We need the front part of a drone's left aileron, which hinges, takes the pushrod and carries a thin blade. Datum: hinge axis, and the aileron bay's inboard wall; mm.

- The bay is 362 long. Leave 1 free at each end.
- A 3 mm rod, held at the bay's two ends, is the hinge.
- The wing's flat bottom lies 16.6 below the axis. The wing's upright rear web is 4 ahead of it.
- The blade starts 24.7 behind the axis. It is 13.5 high there, flush with the bottom, and 4.1 high at 56.5, with a 0.7 skin and hollow between.
- The pushrod's eye, with a bush 3.5 across and 2.5 long, sits 23.6 below the axis, 79.5 to 82 from the wall.
- Travel is ±20°. The trailing edge must not drop much further.
- Air load is 0.55 N m; the servo can pull 66 N.

50 a year, for rain and salt spray.

Hinge, horn and blade seat become one print in PA12, 360 mm long. It is printed on end, so that the hinge bores stay round.

The body is a channel with walls of about 1 mm, open to the rear, where the blade closes it. Five ribs, 5 mm wide, carry 3.35 mm hinge bores and run 31 mm on into the blade, which is glued to them and to short lips between them.

The nose is round about the hinge, with a 3.3 mm radius, so it turns close to the web. Below it the front face slopes back at 24°. Normal travel is free, and the lower edge meets the web at about 26°, which is the stop.

The horn is 2.5 mm thick and grows from one of the ribs. Round its eye 7.7 mm² remain, so 66 N gives about 8.5 MPa.

CAD program (CadQuery, mm):

```python
"""Left aileron spar, drawn as the right one and mirrored at the end.

It is built on the aircraft's axes: y forward, z up, and a station is -y. In the finished piece outboard is -x, the bay's inboard wall
is at x = -762.5, and the hinge axis at y = -538.5, z = 174.6.
"""

import math
import cadquery as cq

LEFT = (-1, 0, 0)
AFT = (0, -1, 0)
BOND = 0.2
PLAY = 0.35
CHORD = 188
LEADING = 414
TRAILING = LEADING + CHORD
WING_Z, THICKNESS, EDGE_T, WING_SKIN = 158, 0.15, 1.2, 0.7  # flat-bottomed section
AILERON_X = (763.5, 1123.5)
BLADE_S = 563
AILERON_RANGE = 20
HINGE_S = 538.5
HINGE_Z = WING_Z + 16.6
HINGE_R = 3.3
HINGE_ROD = 3
SERVO_X = 839
HORN_Z = WING_Z - 7
ARM_T = 2.5
WING_ARM_Z = 3
EYE_R = 3.4
EYE_BUSH_D = 3.5


def along(x):
    """Workplane with station and z as its axes; it extrudes to the left."""
    return cq.Workplane(cq.Plane(origin=(x, 0, 0), xDir=AFT, normal=LEFT))


def foil_top(station):
    """Height of the wing's upper surface: NACA four-digit thickness on a flat bottom."""
    u = (station - LEADING) / CHORD
    thick = 10 * THICKNESS * CHORD * (0.2969 * u ** 0.5 - 0.126 * u - 0.3516 * u ** 2 + 0.2843 * u ** 3 - 0.1015 * u ** 4)
    return WING_Z + thick + EDGE_T * u ** 2


def blade_points(inset, end, count=28):
    """The top of the section, from its end forward to within the spar's front."""
    def surface(t):  # t runs from 1 at the trailing edge to 0 at the nose
        station = LEADING + CHORD * t * t
        return station, foil_top(station)

    top, points = math.sqrt((end - LEADING) / CHORD), []
    for k in range(5):
        t = top * (1 - k / count)
        (s0, z0), (s1, z1) = surface(t + 0.002), surface(t - 0.002)
        length = math.hypot(s1 - s0, z1 - z0)
        s, z = surface(t)
        points.append((s - (z1 - z0) / length * inset, z + (s1 - s0) / length * inset))
    return [(end, points[0][1]), *points[1:]]


HORN_X = SERVO_X + WING_ARM_Z
CELL = WING_SKIN + BOND  # what is bonded inside the skin stands so far in from its outside
BLADE_HOLLOW = 595


def make_right_aileron_spar():
    """The aileron's front: hinge, horn and the bevel that is its hard stop. Its ribs run on into the blade."""
    x0, x1 = AILERON_X
    top, bevel = foil_top(BLADE_S), math.radians(AILERON_RANGE + 4)
    chin = (HINGE_S - HINGE_R * math.cos(bevel), HINGE_Z - HINGE_R * math.sin(bevel))
    heel = chin[0] + (chin[1] - WING_Z) * math.tan(bevel)
    crown = (HINGE_S + HINGE_R * math.sin(math.radians(12)), HINGE_Z + HINGE_R * math.cos(math.radians(12)))
    ribs = [x0, x0 + 77, x0 + 170, x0 + 264, x1 - 5]

    spar = (
        along(x1)
        .moveTo(*chin)
        .threePointArc((HINGE_S - HINGE_R * math.sqrt(0.5), HINGE_Z + HINGE_R * math.sqrt(0.5)), crown)
        .lineTo(BLADE_S, top)
        .lineTo(BLADE_S, WING_Z)
        .lineTo(heel, WING_Z)
        .close()
        .extrude(x1 - x0)
    )

    end = BLADE_HOLLOW - 1
    p = blade_points(CELL, end)
    blade = (
        along(x1)
        .moveTo(*p[0])
        .threePointArc(p[1], p[2])
        .threePointArc(p[3], p[4])
        .lineTo(p[4][0], WING_Z + CELL)
        .lineTo(end, WING_Z + CELL)
        .close()
        .extrude(x1 - x0)
    )
    spar = spar.union(blade)

    pocket = [
        (HINGE_S - 2.1, HINGE_Z - 0.6), (HINGE_S - 1.6, HINGE_Z + 1.6), (HINGE_S + 0.4, HINGE_Z + 2.2),
        (BLADE_S - 3, top - 0.3), (BLADE_S - 1, top - 1.7), (BLADE_S + 5, top - 3),
        (BLADE_S + 5, top), (TRAILING, top), (TRAILING, WING_Z), (BLADE_S + 5, WING_Z),
        (BLADE_S + 5, WING_Z + 1.9), (BLADE_S - 1, WING_Z + 1.9), (BLADE_S - 3, WING_Z + 1), (heel + 0.7, WING_Z + 1),
    ]
    for a, b in zip(ribs, ribs[1:]):
        spar = spar.cut(along(b).polyline(pocket).close().extrude(b - a - 5))

    horn_plane = along(HORN_X + ARM_T)
    horn = (
        horn_plane
        .polyline([
            (heel, WING_Z + 0.5), (heel + 0.4, WING_Z - 1), (HINGE_S, HORN_Z + 3),
            (HINGE_S + 1, HORN_Z - 3), (BLADE_S - 3, WING_Z), (BLADE_S - 3, WING_Z + 0.5),
        ])
        .close()
        .extrude(ARM_T)
        .union(along(HORN_X + ARM_T).moveTo(HINGE_S, HORN_Z).circle(EYE_R).extrude(ARM_T))
        .cut(along(HORN_X + ARM_T).moveTo(HINGE_S, HORN_Z).circle((EYE_BUSH_D + BOND) / 2).extrude(ARM_T))
    )
    bore = along(x1).moveTo(HINGE_S, HINGE_Z).circle((HINGE_ROD + PLAY) / 2).extrude(x1 - x0)
    return spar.union(horn).cut(bore)


result = make_right_aileron_spar().mirror("YZ")
```
